In a round outdoor gas fire, one part carries the burner and 12 kg (15 litres) of loose lava rock, and must keep the rock at least 45 mm deep around the burner. It stands on six bushes of 20 mm diameter at 350 mm radius. Taking the bush tops as datum, the surrounding well has a radius of 429 mm at 12 mm below and widens evenly to 508 mm at 140 mm above; the lugs under the bushes reach in to 330 mm radius. The burner has a 110 mm flange with four M6 bolts at 42 mm radius and a 21.3 mm pipe going down through the middle, and the feet under its four arms, midway between the bolts, reach 243 mm from the axis. The part runs at about 220 °C, stands in the rain, and must lift out for service. Yearly need: 300.

Spread flat over the well, 15 litres would be only about 26 mm deep. A dish with a 520 mm floor and 40 mm depth gathers it to about 50 mm and still gives the burner's feet a flat floor. The dish passes inside the lugs with 40 mm to spare, and its brim lies on the bushes.

I spin it from 2 mm stainless 304, which stands the heat and rain. The 45° dish wall and the upturned lip stiffen the thin sheet. Bends have an 8 mm radius on the top face, four thicknesses, to suit spinning.

At 864 mm across it has 7 mm of room all round. It grows 1.4 mm a side when hot, so it lies loose. Pushed fully aside, the brim still covers every bush.

The 38 mm centre hole leaves 8 mm round the pipe for its weld. Eight drain holes of 8 mm, in two rings, let out rain. All holes are in the flat floor and are drilled after spinning.

CAD program (OpenSCAD, mm):

```openscad
// Burner plate. z = 0 is the underside of the dish floor; the bush tops lie at z = 40, under the brim.

$fn = 96;

SHEET = 2;
PLATE_D = 864;
PLATE_HOLE = 38;
LIP_H = 12;
DISH_D = 520;
DISH = 40;
SPIN_R = 8;  // the dish's 45 degree wall stiffens the plate, gives when it is hot, and keeps the rock over the burner
DRAIN_D = 8;
DRAIN_RINGS = [[80, 4], [230, 4]];  // radius and count of each ring
BOLTS = 4;
BOLT_R = 42;
BOLT_HOLE = 6.6;
ARMS = 4;

// Points of an arc about [x, z], one every 9 degrees.
function arc(x, z, r, from, to) =
    let (steps = abs(to - from) / 9)
    [for (i = [0 : steps])
        let (a = from + (to - from) * i / steps)
        [x + r * cos(a), z + r * sin(a)]];

// Half the plate's section: floor, wall, brim and lip, with the bends of each side about shared centres.
module plate_profile() {
    lip = PLATE_D / 2 - SHEET;
    brim = DISH + SHEET;
    setback = SPIN_R * tan(22.5);
    foot_x = DISH_D / 2 - setback;
    foot_z = SHEET + SPIN_R;
    head_x = DISH_D / 2 + DISH + setback;
    head_z = brim - SPIN_R;
    lip_x = lip - SPIN_R;
    lip_z = brim + SPIN_R;

    polygon(concat(
        // upper side, from the axis outward
        [[0, SHEET]],
        arc(foot_x, foot_z, SPIN_R, -90, -45),
        arc(head_x, head_z, SPIN_R, 135, 90),
        arc(lip_x, lip_z, SPIN_R, -90, 0),
        [[lip, DISH + LIP_H]],
        // underside, back to the axis
        [[lip + SHEET, DISH + LIP_H]],
        arc(lip_x, lip_z, SPIN_R + SHEET, 0, -90),
        arc(head_x, head_z, SPIN_R - SHEET, 90, 135),
        arc(foot_x, foot_z, SPIN_R + SHEET, -45, -90),
        [[0, 0]]
    ));
}

module hole(diameter) {
    translate([0, 0, -SHEET])
        cylinder(h = 3 * SHEET, d = diameter);
}

module hole_ring(radius, count, diameter) {
    for (i = [0 : count - 1])
        rotate([0, 0, 180 / ARMS + i * 360 / count])
            translate([radius, 0, 0])
                hole(diameter);
}

difference() {
    rotate_extrude($fn = 240)
        plate_profile();

    hole(PLATE_HOLE);
    hole_ring(BOLT_R, BOLTS, BOLT_HOLE);
    for (ring = DRAIN_RINGS)
        hole_ring(ring[0], ring[1], DRAIN_D);
}
```
